Between each arm of a basin mixer and its handle, a bare valve shows and must be covered to match the 29 mm chromed arm. From the arm's face, the valve offers a flange threaded M24 x 1 and 6 mm high, then a 17 mm hexagon up to 14 mm and a 14 mm clip just above it; the handle's turning hub, 13.5 mm across, starts at 25 mm and its spokes at 39 mm. The cover gets splashes, cleaning agents and knocks but no water pressure, must come off for service, and is needed 40,000 times a year.

The cover continues the arm, so it is 29 mm outside and chromed, turned from CW617N brass tube. A 0.2 mm chamfer makes an even seam at the arm.

It is tapped M24 x 1 for 8 mm, 2 mm more than the flange is high, so it seats on the arm before the thread ends. It needs no screws of its own and comes off once the handle is removed. Above the thread a 23 mm bore clears the hexagon's corners, 19.6 mm across, by 1.7 mm.

At 26 mm long it reaches 1 mm past the end of the hub, which hides the stem. The 15 mm hole in its 1.5 mm roof leaves about 0.7 mm round the hub, so the handle turns freely. The spokes stay 13 mm above it.

The part in CadQuery (millimetres):

```python
"""Shroud."""

import cadquery as cq

ARM_D = 29
SEAM = 0.2
EDGE = 0.4
FLANGE_D = 24
FLANGE_PITCH = 1
SHROUD_L, SHROUD_HOLE = 26, 15
SHROUD_ROOF, SHROUD_TAP_L = 1.5, 8  # it screws on the valve's M24 x 1 flange


result = (
    cq.Workplane("XY")
    .circle(ARM_D / 2)
    .extrude(SHROUD_L)
    .faces("<Z")
    .edges()
    .chamfer(SEAM)
    .faces(">Z")
    .edges()
    .chamfer(EDGE)
    .cut(cq.Workplane("XY").circle(FLANGE_D / 2).extrude(SHROUD_TAP_L))
    .cut(cq.Workplane("XY").circle((FLANGE_D - FLANGE_PITCH) / 2).extrude(SHROUD_L - SHROUD_ROOF))
    .cut(cq.Workplane("XY").circle(SHROUD_HOLE / 2).extrude(SHROUD_L))
)
```
